In the moon drive of a clock, a gear pair hangs under a fixed brass plate and turns once in about five days. The part wanted is its axle. Heights are measured down from the plate's underside.

- The plate is 4.76 mm thick with a 2.00 mm hole. Its top is covered by a flat dial, so nothing may come through.
- The gear pair has a 2.5 mm bore and is 8.1 mm long. It needs about 0.2 mm of end play and mustn't drop off.
- A wheel turns 9.9 mm below the plate; stay clear of it.
- The load is the gear's weight, under 0.2 N, and a light push from the teeth.
- Oil is applied once, at assembly.

We need 1,000 a year.

The gear hangs, so the axle needs a head below and a firm hold above. I turn it in one piece from free-cutting steel. At one turn in five days and so light a load, a single oiling is enough for it in the gear's bore.

The journal is 2.46 mm in the 2.5 mm bore, which gives 0.04 mm of play. It is 8.3 mm long for the 8.1 mm gear, so the end play is 0.2 mm. The head is 4 mm across, a ledge of 0.75 mm all round the bore. It is 0.8 mm thick and ends 9.1 mm below the plate, 0.8 mm clear of the turning wheel.

The shank is 2.02 mm, pressed into the 2.00 mm hole. It is 4 mm long and stops 0.76 mm short of the dial. Journal and shank meet in a square shoulder, 0.22 mm wide all round, which is pressed up against the plate's underside and so sets the end play. A 0.4 mm lead-in cone in its place would catch on the edge of the plain 2.00 mm hole and could hold the axle up to 0.4 mm low, with 0.6 mm of end play instead of 0.2 mm. The shoulder's inner corner is turned to a radius of 0.1 mm at most, which the hole's deburred edge clears.

The model, in CadQuery:

```python
"""Lay stud, the gear pair's axle. z runs upward, and the plate's underside is at z = POST_H, 15.7 mm above the origin."""

import cadquery as cq

PLAY = 0.04
STAKE = 0.5
POST_H = 15.7
SEAT_D = 2
LAY_Z = 7.9


def steps(*rows, start=0):
    """Half section of a turned piece from rows of (diameter, height at which it ends). Its ends are chamfered, and its steps are square shoulders."""
    c = 0.2
    r = rows[0][0] / 2
    points = [(0, start), (r - c, start), (r, start + c)]
    for (d, z), (following, _) in zip(rows, rows[1:]):
        points += [(d / 2, z), (following / 2, z)]
    r, top = rows[-1][0] / 2, rows[-1][1]
    points += [(r, top - c), (r - c, top), (0, top)]
    return cq.Workplane("XZ").polyline(points).close()


stud = steps(
    (4, LAY_Z - STAKE),
    (2.5 - PLAY, POST_H),
    (SEAT_D + 0.02, POST_H + 4),
    start=LAY_Z - STAKE - 0.8,
).revolve(360, (0, 0, 0), (0, 1, 0))

result = stud
```
